Molten plastic leaves a 3D printer's hot end through this piece, in a line about 0.4 mm wide. It screws from below into an M6 thread that runs right through a heater block 12 mm thick. A steel tube with a 2 mm bore is screwed in from above and ends 5 mm below the block's top, and the joint against that tube must not leak at 240 °C. A silicone cover 1.5 mm thick lies under the block, with a round opening of 9 mm, and the tip must stand at least 3 mm below it. Customers change the piece with a small spanner. Production is 2,000 a year.

The seal has to be made on the steel tube, not on the block. From shoulder to top the nozzle measures 7.5 mm, while only 7 mm of block remains below the tube, so the hexagon stops 0.5 mm short and all the tightening force goes into the joint.

Brass C360 conducts heat well and turns cleanly from 7 mm hexagon bar. The hexagon is 8.1 mm over its corners and passes the 9 mm opening. It is 3 mm high, followed by a 2 mm cone at 45° to a flat tip 1 mm across. The tip then stands 4 mm below the cover.

The melt bore is 2 mm, like the tube's, so there is no step to trap plastic. It ends in the drill's cone, and the 0.4 mm orifice runs straight for about 0.9 mm. A relief of 4.6 mm under the thread lets the threading tool run out. Cone and orifice are cut second, with the piece held by its thread in a bush.

The part in build123d (millimetres):

```python
"""Nozzle. Stands on its tip."""

import math
from build123d import *

M6 = 6
M6_CHAMFER = 0.6
MELT_BORE = 2
NOZZLE_THREAD, NOZZLE_AF, NOZZLE_HEX, NOZZLE_CONE, NOZZLE_BORE = 7.5, 7, 3, 2, 0.4
NOZZLE_LENGTH = NOZZLE_THREAD + NOZZLE_HEX + NOZZLE_CONE
CUT = Mode.SUBTRACT


def tan(degrees):
    return math.tan(math.radians(degrees))


def at(origin, z_dir, x_dir=None):
    """The place at origin whose z points along z_dir."""
    return Plane(origin=origin, x_dir=x_dir, z_dir=z_dir).location


def outline(points, plane=Plane.XY):
    """A sketch through (x, y) or (x, y, corner radius)."""
    area = sum(a[0] * b[1] - b[0] * a[1] for a, b in zip(points, points[1:] + points[:1]))
    with BuildSketch(plane) as sketch:
        Polygon(*[p[:2] for p in (points if area > 0 else points[::-1])], align=None)
        for x, y, radius in (p for p in points if len(p) == 3):
            fillet(sketch.vertices().sort_by_distance((x, y, 0))[0], radius)
    return sketch.sketch


def section(points):
    """Half the section of a round piece, as (radius, z)."""
    return outline(points, Plane.XZ)


def hole(start, along, d, depth, **more):
    return {"at": list(start), "along": list(along), "d": d, "depth": depth, **more}


def drill(holes):
    """Cuts drilled, tapped and countersunk holes, with the drill's point, from the piece in hand."""
    for h in holes:
        r, wide = h.get("ream", h["d"]) / 2, h.get("tap", 0) / 2
        mouth = [(wide, 0), (wide, -h["tap_depth"]), (r, -h["tap_depth"])] if wide else [(r, 0)]
        if sink := h.get("countersink", 0) / 2:
            mouth = [(sink, 0), (r, r - sink)]
        bore = revolve(section([(0, 0), *mouth, (r, -h["depth"]), (0, -h["depth"] - r / tan(59))]), Axis.Z, mode=Mode.PRIVATE)
        add(at(h["at"], [-v for v in h["along"]]) * bore, mode=CUT)


NOZZLE_RELIEF, NOZZLE_TIP, NOZZLE_LAND = (4.6, 2), 1, 1.4

shoulder, relief = NOZZLE_CONE + NOZZLE_HEX, NOZZLE_RELIEF[0] / 2
with BuildPart() as part:
    revolve(section([(0, 0), (NOZZLE_TIP / 2, 0), (NOZZLE_TIP / 2 + NOZZLE_CONE, NOZZLE_CONE), (relief, shoulder), (relief, shoulder + NOZZLE_RELIEF[1]), (M6 / 2, shoulder + NOZZLE_RELIEF[1]),
                     (M6 / 2, NOZZLE_LENGTH - M6_CHAMFER), (M6 / 2 - M6_CHAMFER, NOZZLE_LENGTH), (0, NOZZLE_LENGTH)]), Axis.Z)
    with BuildSketch(Plane.XY.offset(NOZZLE_CONE)):
        RegularPolygon(NOZZLE_AF / 2, 6, major_radius=False)
    extrude(amount=NOZZLE_HEX)
    drill([hole((0, 0, NOZZLE_LENGTH), (0, 0, -1), MELT_BORE, NOZZLE_LENGTH - NOZZLE_LAND), hole((0, 0, 0), (0, 0, 1), NOZZLE_BORE, NOZZLE_LAND)])

result = part.part
```
